- Thigh or shank of a small walking robot: links one servo's output to the next servo's case, 60 mm from axis to axis.
- Datum: upper axis, along x; z up.
- Upper servo: 20 mm discs with outer faces at x = ±19, four holes on a 14 mm circle at 45°, for 2.2 x 6 screws that must end inside the 4 mm discs. Its nose sweeps a 14.5 mm radius. Its case and the skirts that hold it, both 24.7 wide, swing ±118° about the datum; with the leg straight the case points up and the skirts end at z = 19.9. Only the disc at -x drives.
- Lower servo: tail at z = -24.9, sides at x = +16.2 and -17, 24.7 wide in y. Hump to x = 18, 15 wide, z = -41.5 to -30.
- Its 2.2 x 8 case screws: y = ±10.2, at z = -27.2 (+x side) and -30.8 (-x side).
- The next link's cheeks, 20 wide, swing at least ±118° about z = -60, between 19 and 23 from the middle.
- Stall torque 1.9 N m; dry rooms.
- 80 a year.

Eighty a year does not pay for a mould, and a printed piece can combine a fork above with a cap below. It is PLA, printed on its side so that the layers run through cheeks, plate and skirts.

The cheeks are 20 wide and 4 mm thick. The driven one takes the full 1.9 N m, about 10 MPa across its screw holes. Counterbores leave 2.6 mm under the heads, so the screws reach 3.4 mm into the disc. A small crescent inside each cheek stops the disc with its holes in line.

A 4.5 mm plate bears on the lower servo's tail. Two skirts run down its sides, 33.3 mm apart for a 33.2 mm case, so the screws can draw them tight and all four share the torque. The skirts end at z = -40.1, short enough to clear the next link's cheeks at 118°. The counterbores for the case screws open to the side.

The part in FreeCAD (millimetres):

```python
"""Leg segment."""

import math
import FreeCAD as App
import Part
from FreeCAD import Vector

LINK = 60  # roll to hip pitch, thigh and shank
SERVO_W = 24.7
SERVO_TAIL = 35.1
SOCKET_FACE, GEAR_FACE, NOSE_FACE = 16.2, 17, 14.7
HUMP_FACE, HUMP_W, HUMP_Z = 18, 15, (18.5, 30)
CASE_HOLE_Y = 10.2
CASE_HOLE_Z = {1: 32.8, -1: 29.2}  # socket side, gear side
DISC_D = 20
DISC_OUT = 19
DISC_CIRCLE = 14
CLEAR = 2.4
HEAD_ROOM = 4.6
LEAD_IN = 0.5
PLAY, SNUG = 0.3, 0.1  # between a print and what slides into it, or is pushed in and screwed
FORK_OUT, CHEEK_W, CHEEK_EDGE, FORK_ROOT = 23, 20, 1.2, 3.5
FORK_FLOOR = 20.4  # below the fork's axis
CHEEK_SEAT, CHEEK_BORE = 21.6, 4.6  # the blunt screws take 3.4 of the 4 mm disc, 3.1 of it in full thread, and stay 0.9 off the case
CRADLE_H, CRADLE_W, CRADLE_T = 1.2, 14, 2  # a crescent inside each cheek, on which the disc's rim stops with the holes in line
CAP_UNDER = LINK - SERVO_TAIL
CAP_EDGE = 2
SKIRT_KNEE, SKIRT_END, SKIRT_TIP = 31.6, 40.1, 20.4
CASE_SEAT = 19.6  # under the heads of the screws into a servo's case
POCKET_FACE = SOCKET_FACE + SNUG  # the screws draw both skirts onto the case, so that all four carry its torque


def block(xs, ys, zs):
    """A box between two values on each axis."""
    return Part.makeBox(*(abs(b - a) for a, b in (xs, ys, zs)), Vector(min(xs), min(ys), min(zs)))


def rods(places, d, span):
    """Round bosses or holes along x; places are (y, z)."""
    return [Part.makeCylinder(d / 2, abs(span[1] - span[0]), Vector(min(span), y, z), Vector(1, 0, 0)) for y, z in places]


def prism(corners, half_width):
    """A polygon of (x, z) corners, extruded to both sides along y."""
    points = [Vector(x, -half_width, z) for x, z in corners]
    return Part.Face(Part.makePolygon(points + points[:1])).extrude(Vector(0, 2 * half_width, 0))


def arch(arc, corners, span):
    """An arc through three points, closed by straight lines over the corners, extruded along x; points are (y, z)."""
    a, b, c = [Vector(span[0], y, z) for y, z in arc]
    lines = Part.makePolygon([c] + [Vector(span[0], y, z) for y, z in corners] + [a])
    profile = Part.Wire([Part.Arc(a, b, c).toShape()] + lines.Edges)
    return Part.Face(profile).extrude(Vector(span[1] - span[0], 0, 0))


def both(v):
    return (-v, v)


DISC_HOLES = [(DISC_CIRCLE / 2 * math.cos(math.radians(a)), DISC_CIRCLE / 2 * math.sin(math.radians(a))) for a in (45, 135, 225, 315)]


def fork():
    """Two round-ended cheeks on a bridge, about the joint's axis x."""
    r = CHEEK_W / 2
    body = arch([(r, 0), (0, r), (-r, 0)], [(-r, -CAP_UNDER), (r, -CAP_UNDER)], both(FORK_OUT))
    gap = block(both(DISC_OUT), both(CHEEK_W), (-FORK_FLOOR, CHEEK_W))
    roots = [e for e in gap.Edges if abs(e.CenterOfMass.z + FORK_FLOOR) < 0.01 and abs(e.CenterOfMass.x) > DISC_OUT - 0.01]
    body = body.cut(gap.makeFillet(FORK_ROOT, roots))

    # the round ends and the outline of the flat sides; the bridge's underside lies within the cap
    outline = []
    for e in body.Edges:
        c = e.CenterOfMass
        if c.z > 0.1 or (abs(c.y) > r - 0.01 and -CAP_UNDER + 0.1 < c.z < -0.1):
            outline.append(e)
    body = body.makeFillet(CHEEK_EDGE, outline)

    for x in (-DISC_OUT, DISC_OUT - CRADLE_H):
        span = (x, x + CRADLE_H)
        outer = rods([(0, 0)], DISC_D + 2 * (SNUG + CRADLE_T), span)[0]
        inner = rods([(0, 0)], DISC_D + 2 * SNUG, span)[0]
        cradle = outer.cut(inner).common(block(span, both(CRADLE_W / 2), (-DISC_D, 0)))
        body = body.fuse(cradle)
    return body.removeSplitter()


def cheek_holes():
    """Four counterbored holes in each cheek, on the disc's 14 mm circle."""
    holes = rods(DISC_HOLES, CLEAR, both(FORK_OUT))
    bores = []
    for e in (1, -1):
        bores += rods(DISC_HOLES, CHEEK_BORE, (e * CHEEK_SEAT, e * (FORK_OUT + 1)))
    return holes + bores


def cap():
    """The plate that stops on a servo's tail, with a skirt down each of its faces."""
    half = [(FORK_OUT, -FORK_FLOOR), (FORK_OUT, -SKIRT_KNEE), (SKIRT_TIP, -SKIRT_END)]
    body = prism(half + [(-x, z) for x, z in reversed(half)], SERVO_W / 2)
    corners = [e for e in body.Edges if abs(e.CenterOfMass.y) < 0.01 and abs(e.CenterOfMass.z + SKIRT_KNEE) > 1]
    body = body.makeFillet(CAP_EDGE + 0.2, corners)
    body = body.makeFillet(CAP_EDGE, [e for e in body.Edges if abs(e.CenterOfMass.y) > SERVO_W / 2 - 0.01])
    pocket = prism([(POCKET_FACE, -CAP_UNDER), (-GEAR_FACE, -CAP_UNDER), (-GEAR_FACE, LEAD_IN - SKIRT_END), (-GEAR_FACE - LEAD_IN, -SKIRT_END),
                    (POCKET_FACE + LEAD_IN, -SKIRT_END), (POCKET_FACE, LEAD_IN - SKIRT_END)], SERVO_W)
    hump = block((0, HUMP_FACE + PLAY), both(HUMP_W / 2 + PLAY), (HUMP_Z[1] + PLAY - LINK, -LINK))
    return body.cut(pocket).cut(hump)


def skirt_holes():
    """Two screws through each skirt; their counterbores open to the side."""
    holes = []
    r = HEAD_ROOM / 2
    for e in (1, -1):
        z = CASE_HOLE_Z[e] - LINK
        places = [(y, z) for y in both(CASE_HOLE_Y)]
        holes += rods(places, CLEAR, (e * NOSE_FACE, e * FORK_OUT))
        for y in (1, -1):
            holes.append(arch([(y * CASE_HOLE_Y, z + r), (y * (CASE_HOLE_Y - r), z), (y * CASE_HOLE_Y, z - r)],
                              [(y * SERVO_W, z - r), (y * SERVO_W, z + r)], (e * CASE_SEAT, e * (FORK_OUT + 1))))
    return holes


part = cap().fuse(fork()).removeSplitter()
for hole in cheek_holes() + skirt_holes():
    part = part.cut(hole)

result = part.removeSplitter()
Part.show(result)
```
